The box that holds a waffle iron's mains connections is open underneath and has to be closed against fingers, yet let out any water or batter that gets in. Taking the centre of the opening, in the plane of its mouth, as origin, the opening is 91 mm wide in x and 72 mm in y with 1 mm corners, its walls close in going up, by 1 degree at the sides, 1.5 at the -y end and 9.5 at the +y end, and three bosses with pilot holes for 2.9 mm tapping screws face down 5 mm above the mouth at (±38, 18.5) and (0, -28.5). Parts inside hang to 4.4 mm above the mouth, the table is 1 mm below it, and 200,000 are needed each year.

With the table only 1 mm away, nothing may stand out below, so the cover lies inside the opening, flush with the mouth and 0.25 mm clear all round. It is 2.5 mm thick, which leaves 1.9 mm under the lowest part inside.

I mould it in glass-filled PBT of a V0 grade: it closes over mains joints, and it is less brittle than phenolic where screws pull on a thin plate.

At each screw a round boss rises to meet the housing's boss 5 mm up. That depth lets a 6.2 mm recess swallow the 2.4 mm screw head and still leaves 2.5 mm of plastic under it.

Two drains, 5.1 mm across at their narrowest, lie near the front and rear edges, on opposite sides of the middle, with at least 3.3 mm of plastic between hole and edge. They are too narrow for a finger, and water lets go of them at about 4 mm above the mouth, just short of the lowest parts inside at 4.4 mm. A 2.6 mm hole would be too small: a drop that bulges from it down to the table holds up about 10 mm of water, enough to wet those parts, and batter would clog it. The bosses taper by 3 degrees and everything opens straight up or down, so the tool needs no slides.

The part in FreeCAD (millimetres):

```python
"""Housing cover, drawn where it sits in the waffle iron.

The origin is the centre of the lower cooking plate's lip; the centre of the opening, in the plane of its mouth, is at (0, 105.5, -52).
"""

from math import radians, tan
import FreeCAD as App
import Part
from FreeCAD import Vector

LIP_Z = 53  # lower lip above the table
STEAM_GAP = 2
DRAFT = 1
SLOPE = tan(radians(DRAFT))
CLEAR_3 = 3.4
EDGE_R = 1
WALL = 2.5
DRAIN_D = 5  # a smaller drain holds water up to the parts inside
COVER_DRAINS = [(14, 76), (-14, 135)]
BOTTOM = 1 - LIP_Z
HINGE_Z = STEAM_GAP  # the axis lies in the plane of the upper lip
HINGE_W = 96
SWING_R = 12.4
DECK = HINGE_Z - SWING_R
LEDGE_FRONT = 67
HOUSING_TOP_REAR, HOUSING_REAR = 137, 144
COVER_SCREWS, COVER_Z = [(38, 124), (-38, 124), (0, 77)], BOTTOM + 2 * WALL


def taper(d, z0, z1, draft=DRAFT):
    """A boss or core pin, d across at z0, that grows toward z1."""
    r1 = d / 2 + abs(z1 - z0) * tan(radians(draft))
    return Part.makeCone(d / 2, r1, abs(z1 - z0), Vector(0, 0, z0), Vector(0, 0, z1 - z0))


def prism(points, direction):
    """The closed outline through the points, extruded along direction."""
    return Part.Face(Part.makePolygon(points + points[:1])).extrude(direction)


def housing_form(inset=0):
    """The lower part of the hinge housing as a solid; with an inset, the room inside it."""
    deck = DECK - inset
    x = HINGE_W / 2 - inset
    x_top = x - (deck - BOTTOM) * SLOPE
    front_view = prism(
        [
            Vector(x, 0, BOTTOM),
            Vector(x_top, 0, deck),
            Vector(-x_top, 0, deck),
            Vector(-x, 0, BOTTOM),
        ],
        Vector(0, 160, 0),
    )
    side_view = prism(
        [
            Vector(-60, LEDGE_FRONT + inset, BOTTOM),
            Vector(-60, HOUSING_REAR - inset, BOTTOM),
            Vector(-60, HOUSING_TOP_REAR - inset + inset / 6, deck),
            Vector(-60, LEDGE_FRONT + inset + 1, deck),
        ],
        Vector(120, 0, 0),
    )
    form = side_view.common(front_view)
    corners = [e for e in form.Edges if e.BoundBox.ZLength > 1]
    return form.makeFillet(EDGE_R, corners)


cover = Part.makeBox(
    HINGE_W, HOUSING_REAR - LEDGE_FRONT, WALL, Vector(-HINGE_W / 2, LEDGE_FRONT, BOTTOM)
)
for x, y in COVER_SCREWS:
    cover = cover.fuse(taper(10.5, COVER_Z, BOTTOM + 1, 3).translated(Vector(x, y, 0)))
cover = cover.common(housing_form(WALL + 0.25))
for x, y in COVER_SCREWS:
    cover = cover.cut(taper(6.2, COVER_Z - WALL, BOTTOM).translated(Vector(x, y, 0)))
for x, y in COVER_DRAINS:
    cover = cover.cut(taper(DRAIN_D, COVER_Z, BOTTOM).translated(Vector(x, y, 0)))
for x, y in COVER_SCREWS:
    cover = cover.cut(Part.makeCylinder(CLEAR_3 / 2, 2 * WALL, Vector(x, y, BOTTOM)))

result = cover.removeSplitter()
Part.show(result)
```
